- Purpose: pass the push of a turning cam to a rod that frees a wedge, inside a small sliding carrier.
- Datum: the cam's pivot; x along the rod's way, y up.
- Cam: 3 mm thick. Its nose has a 1.5 mm radius, centred 7 mm from the pivot. At 21.8° above x the tappet must just touch both cam and rod. From there the cam turns up to 47.6° and must push the rod back about 0.8 mm. Below 21.8° it must leave the rod free.
- Rod: 2.3 mm tip, axis at y = 7.5, starting at x = 13.
- Carrier: a slot 3.3 mm wide under a roof at y = 8.8, with a floor at y = 2.4 only behind x = 8.9.
- It works against a spring of up to 32 N, and harder if the lock sticks.
- 50,000 a year.

The cam's nose is already rising when it has to start pushing. Against an upright face its reach along x would shrink as it turns from 21.8° to 47.6°. The tappet's front is therefore cut at 45°. Measured square to that face the cam still gains 7 × (1 - cos 23.2°) = 0.57 mm, and the slope turns this into 0.57/cos 45° = 0.80 mm along the rod.

Everything else follows from the slot, so a flat outline is enough. The part is fine blanked from 3 mm C45 plate, then hardened for the rubbing contact and blackened. It has 0.15 mm a side in the slot and 0.15 mm over the floor.

The upper part reaches forward over the cam to x = 4.2, while the foot starts at x = 8.7. The back is a plain upright face at x = 13, which covers nearly all of the rod's tip. All corners have a 0.6 mm radius, which suits blanking and leaves no sharp edge to catch on the cam.

The part in OpenSCAD (millimetres):

```openscad
// Tappet.

$fn = 96;

TRACK_ANGLE = 3.2;
PLAY = 0.15;
LINK_HALF = 1.5;
CAM_THROW = 7;
CAM_ANGLE = 12;
CAM_RADIUS = 1.5;
JAM = 13;  // how far the cam has turned from CAM_ANGLE when the tappet just touches both cam and rod
TUNNEL_FLOOR = 2.4;
LINK_ROOF = 8.8;
TAPPET_ANGLE = 45;
TAPPET_NOSE = 7;
ROD_TIP = 13;
FILLET = 0.6;

function polar(length, angle) = length * [cos(angle), sin(angle)];

// Its slanted face touches the cam, and its back the rod, as the wedge seats.
module tappet_outline() {
    way = polar(1, TAPPET_ANGLE);
    foot = TUNNEL_FLOOR + PLAY;
    reach = polar(CAM_THROW, CAM_ANGLE + JAM - TRACK_ANGLE) * way + CAM_RADIUS;
    nose = (reach - TAPPET_NOSE * way.y) / way.x;
    toe = (reach - foot * way.y) / way.x;
    polygon([
        [nose, TAPPET_NOSE],
        [toe, foot],
        [ROD_TIP, foot],
        [ROD_TIP, LINK_ROOF],
        [nose, LINK_ROOF]
    ]);
}

linear_extrude(height = 2 * LINK_HALF, center = true)
    offset(r = FILLET)
        offset(delta = -FILLET)
            tappet_outline();
```
